Inside each end of a cylinder's slider, a rubber scraper must be held in place and squeezed. Design the ring that does it.

It lies in a 19 mm bore. Take the retaining ring's inner face as zero: that ring holds yours from outside. At 2.8 mm inward is the flat face of a plastic bearing ring, and the scraper's rim rests on it. The rim is 17 mm outside, 15 inside and 2.0 high when free, and needs about 20% of squeeze. It must also act as the spring that presses the bearing ring inward, so your part must never touch the bearing ring; lengths vary by up to 0.25 mm.

The scraper's lip stands 2.7 mm high from that face and spreads to about 13.8 mm at its tip on the 12 mm tube. Thrust is about 110 N. We use 6,000 a year.

The ring has 2.8 mm to live in and must leave a gap, so it is 2.5 thick, with 0.3 mm open to the bearing ring. A recess 1.3 deep then gives the scraper's rim 1.6 mm of height: squeezed from 2.0, that is the 20% asked for.

The recess is 17.3 across, which centres the 17 mm rim and leaves it a little room to bulge. The 14.4 bore beyond it clears the tip of the spread lip by 0.3 mm a side.

It is turned from aluminium tube, faced to thickness and anodised black. The outside is 18.94, an easy slide in the bore. The back keeps a square outer edge, so the retaining ring is loaded close to its groove and isn't bent into a dish. The recess has a small chamfer to lead the rim in.

CAD program (FreeCAD, mm):

```python
"""Spacer. The recess opens at z = 0, toward the bearing ring; the retaining ring bears on the square-edged back at z = 2.5, the brief's zero."""

import FreeCAD as App
import Part
from FreeCAD import Vector

BREAK = 0.2  # broken edge
STACK_D = 18.94
SPACER_BORE, SPACER_T = 14.4, 2.5
RECESS_D, RECESS_DEPTH = 17.3, 1.3  # in the spacer: holds the scraper's rim


def half_section(*corners):
    """The face that is revolved, from (diameter, z) corners."""
    points = [Vector(d / 2, 0, z) for d, z in corners]
    return Part.Face(Part.makePolygon(points + points[:1]))


spacer = half_section(
    (RECESS_D + 2 * BREAK, 0), (STACK_D, 0), (STACK_D, SPACER_T), (SPACER_BORE, SPACER_T),
    (SPACER_BORE, RECESS_DEPTH), (RECESS_D, RECESS_DEPTH), (RECESS_D, BREAK),
).revolve(Vector(0, 0, 0), Vector(0, 0, 1), 360)

result = spacer
Part.show(result)
```
